- Holds a drone's folded arm against the side of the frame during carrying and transport, and lets go when someone pulls the arm out.
- Arm: a round tube of 50 mm. Its axis is 70 mm from the frame's side plate and runs about 3.5 degrees off parallel to it.
- Plate: two 4.5 mm holes, 34 mm apart along the tube and 32 mm from the level of its axis. They are below the axis for front arms and above it for rear arms. One part should serve all four places.
- It sits 195 mm from the arm's pivot; the motor is at 680 mm.
- With the aircraft carried askew, an arm pulls with 7 N at the motor. Freeing it should take less than 20 N there.
- Sun, pesticide, thousands of uses.
- 2,000 a year.

This is a snap, so it wants a tough, elastic plastic: TPU of 64 Shore D, moulded in one piece and parted through its middle. Both halves are alike, which lets the same part serve left, right, front and rear.

A C-shaped ring with 8 mm jaws opens away from the plate. Its mouth is 43 mm wide, so a 50 mm tube spreads it by 7. I estimate 50 N to pull free, which at the motor is 50 x 195 / 680 = 14 N. That lies between the 7 N it must hold and the 20 N allowed. The mouth flares to about 50 mm to lead the tube in.

The seat is 51.6 mm across and widens toward its ends, so the tube can lie slightly askew. Two 5 mm struts with a window between them reach back to a 4 mm foot, which spreads over both holes. The ring itself is only 22 mm wide.

CAD program (build123d, mm):

```python
"""Cradle. Round the tube's axis; the mouth is narrower than the tube, and flares to lead it in."""

import math
from build123d import *

PIVOT_X = 224
RAIL_X = 170
RAIL_W = 25.4
PLATE_T = 3.04
CRADLE_AT, CRADLE_DROP, CRADLE_T, CRADLE_FOOT, CRADLE_PITCH = 195, 32, 22, 4, 34
CRADLE_MOUTH, CRADLE_JAW, CRADLE_STRUT = 43, 8, 5  # the jaws let go at about 50 N, 14 N at the motor; carried 15 degrees askew, an arm pulls 7
OPEN_ANGLE, FOLD = 45, 131.5
ARM_OFFSET = 20
TUBE_D = 50
SIDES = (1, -1)


def tan(angle):
    return math.tan(math.radians(angle))


tube_x = PIVOT_X + ARM_OFFSET / math.cos(math.radians(90 + OPEN_ANGLE - FOLD)) + CRADLE_AT * tan(90 + OPEN_ANGLE - FOLD)
plate_x = RAIL_X + RAIL_W / 2
CRADLE_REACH = tube_x - plate_x - PLATE_T


def outline(points, radius=0.0):
    """A polygon; a corner's third number is its own radius."""
    if sum(a[0] * b[1] - a[1] * b[0] for a, b in zip(points, points[1:] + points[:1])) < 0:
        points = points[::-1]
    with BuildSketch() as shape:
        Polygon(*[p[:2] for p in points], align=None)
        for p in points:
            if r := p[2] if len(p) > 2 else radius:
                fillet(shape.vertices().sort_by_distance((*p[:2], 0))[0], r)
    return shape.face()


def about_x(half, radius=0.0):
    """An outline that is symmetric about the x axis."""
    return outline(half + [(x, -y, *r) for x, y, *r in reversed(half)], radius)


def drafted(face, height, draft=1.0):
    """A prism that narrows away from its face; a negative height goes the other way."""
    return Solid.extrude_taper(face if height > 0 else -face, face.normal_at() * height, draft)


def turned(profile):
    """A solid of revolution about z from (radius, z) corners."""
    with BuildPart() as part:
        with BuildSketch(Plane.XZ):
            Polygon(*profile, align=None)
        revolve(axis=Axis.Z)
    return part.part


def bore(place, d, depth, point=False):
    """A hole that goes down from the place; point adds the drill's cone."""
    return place * turned([(0, 0), (d / 2, 0), (d / 2, -depth), (0, -depth - 0.3 * d * point)])


CRADLE_SEAT = TUBE_D / 2 + 0.8


def cradle_outline():
    """A ring on two struts, and the window between them."""
    foot, ring_r = CRADLE_FOOT - CRADLE_REACH, CRADLE_SEAT + CRADLE_JAW
    struts = outline([(foot - 6, -CRADLE_DROP - 9), (-10, -ring_r + 5), (-ring_r + 6, 5), (foot + 2, -CRADLE_DROP + 9), (foot - 6, -CRADLE_DROP + 9)])
    with BuildSketch() as shape:
        Circle(ring_r)
        add(struts)
        fillet([v for v in shape.vertices() if v.X > foot + 10 and abs(v.Y) > 0.01], 3)
        with Locations((ring_r - 8, 0)):
            Rectangle(10, 2 * ring_r, align=(Align.MIN, Align.CENTER), mode=Mode.SUBTRACT)
    with BuildSketch() as window:
        add(struts)
        offset(amount=-CRADLE_STRUT, kind=Kind.INTERSECTION)
        split(bisect_by=Plane.YZ.offset(foot + 1.2))
        Circle(ring_r - 1, mode=Mode.SUBTRACT)
        fillet(window.vertices(), 1.5)
    return shape.face(), window.face()


foot, low, high, lip, seat = CRADLE_FOOT - CRADLE_REACH, -CRADLE_DROP - 9.5, -CRADLE_DROP + 9.5, CRADLE_MOUTH / 2, CRADLE_SEAT
body, window = cradle_outline()
with BuildPart() as cradle:
    for s in SIDES:
        add(drafted(body, s * CRADLE_T / 2))
        add(drafted(outline([(foot - 7, low), (foot + 0.15, low), (foot + 0.15, high), (foot - 7, high)]), s * (CRADLE_PITCH / 2 + 6), 0.6))
    add(turned([(0, -CRADLE_T), (seat + 0.4, -CRADLE_T), (seat, 0), (seat + 0.4, CRADLE_T), (0, CRADLE_T)]), mode=Mode.SUBTRACT)
    mouth = about_x([(0, lip), (17, lip), (35, lip + 11)])
    add([drafted(room, s * CRADLE_T, -1) for room in (mouth, window) for s in SIDES], mode=Mode.SUBTRACT)
    split(bisect_by=Plane.YZ.offset(-CRADLE_REACH))
    add([bore(Pos(-CRADLE_REACH, -CRADLE_DROP, s * CRADLE_PITCH / 2) * Rot(0, -90, 0), 4.5, CRADLE_FOOT + 1) for s in SIDES], mode=Mode.SUBTRACT)

result = cradle.part
```
